A servo motor's front ball bearing sits in an iron bracket and must be held there endways. This part clamps its outer ring from the motor side.

- Bearing: 80 mm outside, its outer ring 68 mm inside at the face. The inner ring turns at 1,200 rpm and must not be touched.
- Bracket: 80 mm bore in a hub of 106 mm diameter. The hub's face stands 1.6 mm beyond the ring's face.
- Three M5 × 35 screws come through the bracket from the front, on a 96 mm circle at 90°, 210° and 330°. Their tips end 9 mm beyond the ring's face.
- Axial load: about 200 N, from rotor and pulley weight when the shaft points up.
- Temperature up to 90 °C, inside the motor.
- 1,500 a year.

The ring must be clamped, not the hub. A pilot 2 mm high enters the bore by 1.6 mm, so the flange stays 0.4 mm off the hub and all the screw force reaches the bearing. The pilot is 79.9 mm across, which centres the part in the 80 mm bore with 0.1 mm of play.

The 70 mm bore keeps the contact on the outer ring and well away from the turning one. The outside matches the 106 mm hub.

The screws arrive from the far side, so the retainer is its own nut: three M5 threads through a flange 8 mm thick. The screw tips reach 7 mm into them. Against 200 N, or 67 N a screw, that is ample in S235.

It is a plain ring, turned from tube in two chuckings, then drilled and tapped in a jig. Blackening is enough inside the motor.

CAD program (CadQuery, mm):

```python
"""Bearing retainer."""

import math
import cadquery as cq

RELIEF_D = 70
FRONT_BEARING = (40, 80, 18)
HUB_R = 53
RETAINER_CIRCLE, RETAINER_ANGLES = 96, (90, 210, 330)
RETAINER_T, RETAINER_PILOT = 8, 2


def polar(radius, angle):
    return radius * math.cos(math.radians(angle)), radius * math.sin(math.radians(angle))


RETAINER_HOLES = [polar(RETAINER_CIRCLE / 2, a) for a in RETAINER_ANGLES]

bore_r = RELIEF_D / 2
pilot_r = FRONT_BEARING[1] / 2 - 0.05
bottom = -RETAINER_PILOT - RETAINER_T

# half section, with its chamfers and the fillet at the root of the pilot
retainer = (
    cq.Workplane("XZ")
    .moveTo(bore_r, -0.3)
    .lineTo(bore_r + 0.3, 0)
    .lineTo(pilot_r - 0.5, 0)
    .lineTo(pilot_r, -0.5)
    .lineTo(pilot_r, -RETAINER_PILOT + 0.4)
    .tangentArcPoint((0.4, -0.4))
    .lineTo(HUB_R - 0.3, -RETAINER_PILOT)
    .lineTo(HUB_R, -RETAINER_PILOT - 0.3)
    .lineTo(HUB_R, bottom + 0.3)
    .lineTo(HUB_R - 0.3, bottom)
    .lineTo(bore_r + 0.3, bottom)
    .lineTo(bore_r, bottom + 0.3)
    .close()
    .revolve(360, (0, 0, 0), (0, 1, 0))
)

holes = cq.Workplane("XY").pushPoints(RETAINER_HOLES).circle(5 / 2).extrude(bottom)

result = retainer.cut(holes)
```
